- Turns a motor's rotation into a shaker's 3 mm orbit.
- Datum: axis and end face of the motor shaft; z up, in mm.
- Shaft: 8 across, 18 long, with a flat 0.5 deep. The motor gives 30 W at 3,500 rpm, or 0.08 N m.
- Ball bearing: bore 15, width 7, from z 3.5 to 10.5, its centre 1.5 off the shaft's axis. Its outer ring is fixed in the driven carrier, so the inner ring must find its own height.
- Balance disc: bore 15.05 round the bearing's axis, seated at z 13. Its M4 screw stands 3 from that axis, toward the shaft, and keeps the disc from turning.
- Room: the motor's boss reaches z −16.5. Below z −14, a hole of 25.3 round the shaft; from z −8 to the bearing, a bore of 24 round the bearing's axis.
- Load: 230 N that turns with the shaft at 2,000 rpm; 10,000 hours.
- 2,000 a year.

Two round surfaces 1.5 mm apart make the orbit. I turn the part from free-cutting steel about the bearing's axis, then mill the offset bore for the shaft, and grind the journal last.

The journal is 14.99 mm across. The load turns with the shaft and always presses on the same side of the journal, so the inner ring does not creep round it. A light sliding fit is enough, and lets the ring find its height. The shoulder ends 0.5 mm below the ring for the same reason.

The hub is 18 mm across. Beside the offset bore it has 6.5 mm of wall on one side and 3.5 mm on the other. Two M4 set screws go through the thick side onto the shaft's flat. They are 6 mm long and end below the surface, so nothing sticks out as it turns.

The bore is 16 mm deep. Its floor stands on the shaft's end and sets the height. The disc's screw hole ends 3 mm above that floor.

CAD program (build123d, mm):

```python
"""Eccentric. About the journal's axis; the motor's shaft runs THROW behind it, toward +Y.
z = 0 is the hub's lower end, 16 below the shaft's end face."""

import math
from build123d import *

THROW = 1.5
SHAFT_D = 8
BEARING_BORE = 15
JOURNAL_D = BEARING_BORE - 0.01
HUB_D = 18
HUB_H = 19
JOURNAL_H = 10
BORE_DEPTH = 16
SET_UP = (5.5, 12)
DISC_SCREW = (0, 3)
DISC_TAP = (8, 10)
TAP_DRILL = {3: 2.5, 4: 3.3, 5: 4.2}
CUT = Mode.SUBTRACT


def tan(angle):
    return math.tan(math.radians(angle))


def level(z):
    return Plane.XY.offset(z)


def rod(d, z0, z1, mode=Mode.ADD, draft=0):
    """A round boss or hole, d across at z0, that narrows toward z1."""
    radii = (d / 2, d / 2 - abs(z1 - z0) * tan(draft))
    with Locations((0, 0, (z0 + z1) / 2)):
        if draft:
            Cone(*radii[::1 if z1 > z0 else -1], abs(z1 - z0), mode=mode)
        else:
            Cylinder(d / 2, abs(z1 - z0), mode=mode)


def tapped(d, thread, depth):
    rod(d, -thread, 0, CUT)
    rod(TAP_DRILL[d], -depth, 0, CUT)


with BuildPart() as p:
    rod(HUB_D, 0, HUB_H)
    rod(JOURNAL_D, HUB_H, HUB_H + JOURNAL_H)
    chamfer(p.edges().sort_by(Axis.Z)[-1], 0.2)
    with Locations(level(HUB_H + JOURNAL_H)), Locations(DISC_SCREW):
        tapped(4, *DISC_TAP)
    with Locations((0, THROW)):
        rod(SHAFT_D, 0, BORE_DEPTH, CUT)
    with Locations(Plane.XZ), Locations([(0, z) for z in SET_UP]):
        rod(4, 0, HUB_D, CUT)

result = p.part
```
